As the fixed bottom of a small three-axis manipulator, this part carries a cross slide with about 0.5 kg on it, and an electronics housing behind. With x back from the front edge, y across and z from the underside, it sits on a plate with M3 screws at (22, ±12) and a spigot, 1 mm high, from x = 8 to 54 and 16 wide; two rails, 5 by 32 mm, lie along y at z = 14, with 12 mm between them about x = 19.5 and M1.6 screws at x = 11.5 and 27.5, y = ±10; a drive frame sits at z = 15.3 on M1.6 screws at (19.7 and 23.5, 14.3), with a 45 N spring on an M5 set screw at (21.6, -4), set from below. The 39 mm wide slide hangs to z = 11.5, the housing stands at z = 14 from x = 41 on M2.5 screws at (52, ±12), and a 1.2 mm lead runs from (15.7, 5) to (46.5, -5). An encoder's read head, 4 by 8 mm, is glued on at z = 15 about (15.5, -2). A 1.9 mm cover closes each side of the front, on M2 screws at x = 3.5 and 35.5, z = 5.5; an earth screw and an earth socket, both M2.5, go into the rear's side at y = -19.5, at x = 55.5, z = 4 and 10; 280 a year, dry rooms.

Two rails must lie in one plane, and everything else hangs on the same block, so I mill it from 6061-T6 and cut all the slide's seats in one setting.

A land 12 mm wide and 1 mm high stands between the rails and locates both. Beside them the top steps down to z = 11, which leaves 0.5 mm under the slide's skirts. The front is 35.2 mm wide, which leaves room for a 1.9 mm cover on each side, flush with the 39 mm rear.

The lead cannot cross the top, where the slide moves. It drops through a 3 mm hole into a trench in the underside, 7 mm deep, and rises again below the housing. The same trench takes the plate's spigot, and opens the way to the spring's set screw.

The housing's screws come from below in counterbores 10 mm deep. That leaves 4 mm of metal under their heads.

The part in CadQuery (millimetres):

```python
"""Base: the fixed part of the cross slide (the Y stage), and the seat of the electronics housing (the guard).

Here the underside lies at z = 6, the thickness of the plate below it (the adapter): take 6 off for the brief's z.
"""

import cadquery as cq

PITCH = {1.6: 0.35, 2: 0.4, 2.5: 0.45, 3: 0.5, 4: 0.7, 5: 0.8, 6: 1}
CLEARANCE = {1.6: 1.8, 2: 2.4, 2.5: 2.9, 3: 3.4, 4: 4.5, 5: 5.5, 6: 6.6}
LARGE_R = 3.3
RAIL_L = 32
RAIL = 5
LAND_W = 12
LAND_H = 1
RAIL_GAP = 0.5
CHANNEL_W = LAND_W + 4 * RAIL + 2 * RAIL_GAP
STATOR_W, SKIRT = CHANNEL_W - 0.6, 2.5
RAIL_SCREW_X = 10
RAIL_SCREW_Y = 8
DRIVE_X = -4
DRIVE_Y = -2.1
STACK_L = 9
FRAME_Z = 1.3
PAD_BLOCK = 4
CROSSBAR = 1.75
WEB_L = 1
STACK_X = DRIVE_X + PAD_BLOCK / 2 + WEB_L + CROSSBAR + STACK_L / 2
TAB_X = STACK_X + STACK_L / 2 + CROSSBAR + WEB_L
FRAME_SCREWS = [(14.3, y) for y in (-1.9, 1.9)]
LEAD_X = 5
LEAD_Y = 3.8
LEAD_HOLE = 3
WIDTH = 39
LENGTH = 59
COVER_T = 1.9
ADAPTER_T = 6
Y_FACE = 20
GUARD_X = 41
GUARD_Z = 20
ADAPTER_SCREWS = [(22, y) for y in (-12, 12)]
GUARD_SCREWS, GUARD_SEAT = [(52, y) for y in (-12, 12)], 16
END_SCREWS = [(x, 11.5) for x in (3.5, 35.5)]
EARTH_SCREW, EARTH_SOCKET = (55.5, 10), (55.5, 16)
CABLE_WAY = (8, 54, 16)
RISER = (46.5, -5)
Y_STAGE = cq.Plane((WIDTH / 2, 0, Y_FACE), (0, 1, 0), (0, 0, 1))
BOTH = (1, -1)
UPRIGHT = (True, True, False)


def bore(body, face, mouths, *steps, way=-1):
    """Holes that go in from a workplane, in steps of (diameter, depth); way is 1 along its normal and -1 against it."""
    for d, depth in steps:
        body = body.copyWorkplane(face).pushPoints(mouths).circle(d / 2).cutBlind(way * depth)
    return body


def tapped(body, face, mouths, size, depth, way=-1):
    """Blind threads, with the tap drill's run-on below them."""
    return bore(body, face, mouths, (size, depth), (size - PITCH[size], depth + 2.5 * PITCH[size]), way=way)


RAIL_SCREWS = [(x * RAIL_SCREW_X, y * RAIL_SCREW_Y) for x in BOTH for y in BOTH]


def stator(body, plane, lead_depth):
    """The land between the fixed rails with the seat of the drive's frame, the threads of rails and frame, and the thread that takes the drive's spring and screw."""
    half = RAIL_L / 2
    stage = cq.Workplane(plane)
    land, frame = stage.workplane(offset=LAND_H), stage.workplane(offset=FRAME_Z)
    body = body.union(stage.box(RAIL_L, LAND_W, LAND_H, centered=UPRIGHT))
    body = body.union(stage.center((TAB_X + half) / 2, 0).box(half - TAB_X, LAND_W, FRAME_Z, centered=UPRIGHT))
    body = tapped(body, stage, RAIL_SCREWS, 1.6, 3.5)
    body = tapped(body, frame, [(x, DRIVE_Y + y) for x, y in FRAME_SCREWS], 1.6, 4.5)
    body = bore(body, land, [(DRIVE_X, DRIVE_Y)], (5, 10))
    return bore(body, land, [(LEAD_X, LEAD_Y)], (LEAD_HOLE, lead_depth))


start, end, width = CABLE_WAY
step, edge, half = Y_FACE - SKIRT - 0.5, (WIDTH - STATOR_W) / 2, WIDTH / 2 - COVER_T
underside = cq.Workplane("XY", origin=(0, 0, ADAPTER_T))
top = cq.Workplane("XY", origin=(0, 0, GUARD_Z))

body = (
    cq.Workplane("XZ")
    .polyline([
        (0, ADAPTER_T), (GUARD_X, ADAPTER_T), (GUARD_X, step), (WIDTH - edge, step),
        (WIDTH - edge, Y_FACE), (edge, Y_FACE), (edge, step), (0, step),
    ])
    .close()
    .extrude(half, both=True)
)
body = body.union(
    underside.center((GUARD_X + LENGTH) / 2, 0)
    .box(LENGTH - GUARD_X, WIDTH, GUARD_Z - ADAPTER_T, centered=UPRIGHT)
)
body = stator(body, Y_STAGE, Y_FACE - ADAPTER_T)
body = body.cut(
    underside.center((start + end) / 2, 0)
    .box(end - start, width, 7, centered=UPRIGHT)
    .edges("|Z")
    .fillet(LARGE_R)
)
body = bore(body, top, [RISER], (LEAD_HOLE, GUARD_Z - ADAPTER_T))
body = tapped(body, underside, ADAPTER_SCREWS, 3, 5, way=1)
body = bore(body, underside, GUARD_SCREWS, (5.2, GUARD_SEAT - ADAPTER_T), (CLEARANCE[2.5], GUARD_Z), way=1)
for side in BOTH:
    body = tapped(body, cq.Workplane("XZ", origin=(0, side * half, 0)), END_SCREWS, 2, 4.8, way=side)
body = tapped(body, cq.Workplane("XZ", origin=(0, -WIDTH / 2, 0)), [EARTH_SCREW, EARTH_SOCKET], 2.5, 3.5)

result = body
```
